We need a cover for the tail of a robot's wrist, where a servo motor ends and its two leads are plugged in. Robots of this type work in grinding dust, and the wrist is to reach IP65. Yearly need: 300.

The datum is the cover's seating face, centred on the motor. It lies against a flat rubber gasket on the wrist's round tail, which is 138 mm across with a motor room about 114 mm across. The motor ends level with the datum. Its plugs stand up to 25 mm behind it, within 24 mm of the centre. The leads come out of the room 48 mm off centre and turn over into the plugs at 18 mm height.

The wrist tilts about a cross axis 76.6 mm in front of the datum. As it does so, the tail swings past a wall 143 mm from that axis. Service staff open the cover to reach the plugs.

The tail swings, so the cover's corners matter more than its length. A straight cylinder, 138 mm across and 43 mm long, would reach √(119.6² + 69²) = 138 mm from the tilting axis and pass the wall by 5 mm. Tapered in two steps to 52 mm across, the cover reaches only 122 mm and clears it by 21 mm.

The inside follows the taper, and the wall thins from about 7 mm next to the rim to 3 mm at the end. At 18 mm height it is still about 105 mm wide, so the leads have room to turn over into their plugs. The end wall lies 40 mm behind the datum.

The shape is round throughout, so at 300 a year it is turned inside and out from 6061-T6, then drilled. An 8 mm thick rim presses on the gasket, with six M4 screws on a 125 mm circle. Their heads sit in flat seats cut into the slope. Beside each seat the wall is down to 62.5 − 4 − 57 = 1.5 mm, the thinnest spot of the cover. It only has to keep dust and water out, as the head presses on the 8 mm of rim below it.

The model, in FreeCAD:

```python
"""Motor cover. Closes the wrist's tail over the J6 motor."""

import math

import FreeCAD as App
import Part
from FreeCAD import Vector

CLEAR = {3: 3.4, 4: 4.5, 5: 5.5, 6: 6.6, 8: 9, 10: 11, 12: 13.5, 16: 17.5}
SINK = {3: 6.5, 4: 8, 5: 10, 6: 11, 8: 14.5, 10: 17.5, 12: 20, 16: 26}
TAIL_LENGTH = 43
TAIL_D = 138
TAIL_CIRCLE = 125


def polar(radius, angle):
    return radius * math.cos(math.radians(angle)), radius * math.sin(math.radians(angle))


def ring(circle, count, start=0):
    return [polar(circle / 2, start + 360 * k / count) for k in range(count)]


def spun(profile):
    """The solid of a closed profile (diameter, z) about z."""
    points = [Vector(d / 2, 0, z) for d, z in profile]
    face = Part.Face(Part.makePolygon(points + points[:1]))
    return face.revolve(Vector(0, 0, 0), Vector(0, 0, 1), 360)


def counterbored(shape, level, spots, size, grip, above):
    """Clearance holes whose screw heads bear at level, sunk through what stands above it."""
    for x, y in spots:
        head = Part.makeCylinder(SINK[size] / 2, above, Vector(x, y, level))
        hole = Part.makeCylinder(CLEAR[size] / 2, grip + 1 + above / 2, Vector(x, y, level - grip - 1))
        shape = shape.cut(head.fuse(hole))
    return shape


cover = spun([(0, TAIL_LENGTH - 3), (50, TAIL_LENGTH - 3), (98, 25), (114, 11), (114, 0), (TAIL_D, 0), (TAIL_D, 8), (103, 27), (52, TAIL_LENGTH), (0, TAIL_LENGTH)])
cover = counterbored(cover, 8, ring(TAIL_CIRCLE, 6, 30), 4, 8, 14)

result = cover
Part.show(result)
```
